The left front corner of a rack server needs a housing that carries the latch holding the server in its rack. Its datum lies on the steel bracket behind it, 11.65 mm in from the panel's end: x to the right, y back from the rack-post face, z from the server's underside. The bracket's front is at y = -1.21, with screw holes for 2 mm screws at x = 6, z = 5.7 and 24.5. The panel standard ends at x = -11.65, and the server is 43 mm high. The latch turns 8° on a 2.5 mm pin across the housing at y = -23, z = 14.5. Its flap is 19 mm wide, fills z = 2.8 to 19 at the front and is flush at y = -28. A spring round the pin, between x = 4.9 and 8.7, rests a leg pointing backward at z = 11.5. In service the latch, whose hook is centred at x = -2.9, pulls on the pin with 50 N. Make 20,000 a year, flame-retardant.

The housing is a deep box open at the back, which suits injection moulding in PC-ABS V0. One core forms the whole inside, and two side pins form the holes for the latch pin.

It is 23.3 mm wide and 43 mm high at the bracket. Inside and outside both taper by 0.6°, so the side walls stay 1.5 mm thick along the depth. The latch pulls 2.9 mm left of the middle, and at the pin the walls' middles are 21.3 mm apart, so the left wall takes the most: 50 × (10.7 + 2.9) / 21.3 = 32 N. On 2.5 × 1.5 mm that is about 8.5 MPa. The front is 2 mm thick, with an opening 19.7 mm wide that leaves the flap 0.35 mm a side.

Two bosses, 4.3 mm across at the bracket, meet its holes. Their 1.65 mm pilot holes are 6.2 mm deep, for screws that cut their own thread. The lower boss stands behind the latch opening, with no front wall to hold it, so a rib ties it to the side wall; the upper has the same rib. A shelf from that wall carries the spring's leg.

The model, in CadQuery:

```python
"""Left ear."""

import cadquery as cq

HEIGHT = 43
THICK = 1.21
MID = HEIGHT / 2
DRAFT = 0.6
PIN = 2.5
PILOT = 1.65
PILOT_DEPTH = 6.2
EAR_W, EAR_FACE, EAR_INSIDE, EAR_WALL = 23.3, -28, -26, 1.5
EAR_SCREW_X = 6
EAR_SCREWS = (5.7, 24.5)
LATCH_PIN = (-23, 14.5)


def front(y):
    return cq.Workplane("XZ", origin=(0, y, 0))


def back(y):
    return cq.Workplane(cq.Plane((0, y, 0), (-1, 0, 0), (0, 1, 0)))


inner, depth = EAR_W - 2 * EAR_WALL, -THICK - EAR_INSIDE

outline = cq.Sketch().rect(EAR_W, HEIGHT).vertices().fillet(0.8)
ear = front(-THICK).center(0, MID).placeSketch(outline).extrude(-THICK - EAR_FACE, taper=DRAFT)

pocket = (
    front(-THICK)
    .center(0, MID)
    .rect(inner, HEIGHT - 2 * EAR_WALL)
    .extrude(depth, taper=DRAFT)
)
ear = ear.cut(pocket)

# the latch fills this opening
opening = (
    cq.Workplane()
    .box(inner - 0.6, EAR_INSIDE - EAR_FACE + 1, 19.9 - 1.8, centered=(True, False, False))
    .translate((0, EAR_FACE - 1, 1.8))
)
ear = ear.cut(opening)

# shelf for the latch's spring
shelf = (
    back(EAR_INSIDE)
    .center(-(inner / 2 - 4), LATCH_PIN[1] - 3.8)
    .rect(9, 1.85)
    .extrude(depth, taper=DRAFT)
)
ear = ear.union(shelf)

# screw bosses
bosses = (
    back(EAR_INSIDE)
    .pushPoints([(-EAR_SCREW_X, z) for z in EAR_SCREWS])
    .circle(2.4)
    .extrude(depth, taper=DRAFT)
)
ribs = (
    back(EAR_INSIDE)
    .pushPoints([(-EAR_SCREW_X - 3, z) for z in EAR_SCREWS])
    .rect(2.8, 1.6)
    .extrude(depth, taper=DRAFT)
)
ear = ear.union(bosses.union(ribs))

# Cored holes for screws that cut their own thread.
pilots = (
    front(-THICK)
    .pushPoints([(EAR_SCREW_X, z) for z in EAR_SCREWS])
    .circle(PILOT / 2)
    .extrude(PILOT_DEPTH, taper=DRAFT)
)
ear = ear.cut(pilots)

latch_pin = cq.Workplane("YZ").moveTo(*LATCH_PIN).circle(PIN / 2).extrude(EAR_W, both=True)
ear = ear.cut(latch_pin)

result = ear
```
